A camera hangs in a yoke between two round cups. One cup holds the tilt motor, so that side is heavier by about 580 g·mm about the camera's centre, and holding that up all day would take 0.006 N m, nearly half of what the roll motor is rated for. Balance it from the other cup. The part also has to hold the pin that limits the camera's tilt.

The cup's floor lies 28.3 mm from the camera's centre. It is 26.4 mm across, and we want to stay below 6 mm above the floor, because thin leads cross there to the middle. A bolt's head, 6.3 mm across and turning with the camera, stands 1.3 mm above the floor on the axis. Round it the bearing's outer ring, 8 mm across and at rest, stands 0.1 mm above the floor. The stop pin is of hardened steel, 2 mm thick with a 2.15 mm knurl at its outer end, and passes through a hole in the floor, parallel to the axis and 10.5 mm from it. The tilt motor can drive the camera against it with 0.02 N m. We build 5,000 a year.

About 580 g·mm at some 31 mm from the centre is 19 g. Filled to the 6 mm limit the cup holds about 3 cm³, or 8 g of aluminium; steel is needed. I turn it from free-cutting bar, as a plain ring that fits the cup, and zinc plate it against rust.

The ring is 25 mm across, which leaves 0.7 mm all round for bonding and turning it into place. The 8.6 mm bore clears the moving bolt head by more than 1 mm and the bearing's ring by 0.3 mm. At 5 mm high it would weigh 16.8 g, with its middle 30.8 mm out: 517 g·mm. That is about 60 g·mm too little. So the ring is 5.6 mm high: 18.8 g at 31.1 mm is 584 g·mm, and it still stays below 6 mm. The leads pass over it, so the upper outer edge has a 0.5 mm chamfer. The bore's upper edge has the same chamfer, because the leads turn down to the middle there and twist as the camera tilts; a sharp edge could chafe them.

The pin is pressed into a 2 mm hole drilled through at 10.5 mm radius, where its knurl bites into the softer steel. It sees 0.02 / 0.0105 = 1.9 N. Because the ring is round, it can be turned until pin and floor hole line up.

The model, in CadQuery:

```python
"""Roll weight."""

import math
import cadquery as cq

SMALL_PIN_D = 2
TILT_RANGE = [-48, 121]
TILT_PIN_R = 10.5
ROLL_WEIGHT = (25, 8.6, 5.6)  # outside, bore, height: it balances the tilt motor


def sin(a):
    return math.sin(math.radians(a))


def cos(a):
    return math.cos(math.radians(a))


def asin(v):
    return math.degrees(math.asin(v))


def turn(x, y, angle):
    return x * cos(angle) - y * sin(angle), x * sin(angle) + y * cos(angle)


TILT_PIN = turn(0, TILT_PIN_R, asin(SMALL_PIN_D / 2 / TILT_PIN_R) - 90 - TILT_RANGE[0])

d, bore, height = ROLL_WEIGHT
weight = (
    cq.Workplane("XY")  # z = 0 is the cup's floor
    .circle(d / 2)
    .circle(bore / 2)
    .extrude(height)
    .faces(">Z")
    .edges()
    .chamfer(0.5)  # the leads pass over both edges
    .pushPoints([TILT_PIN])
    .circle(SMALL_PIN_D / 2)
    .cutBlind(height)
)

result = weight
```
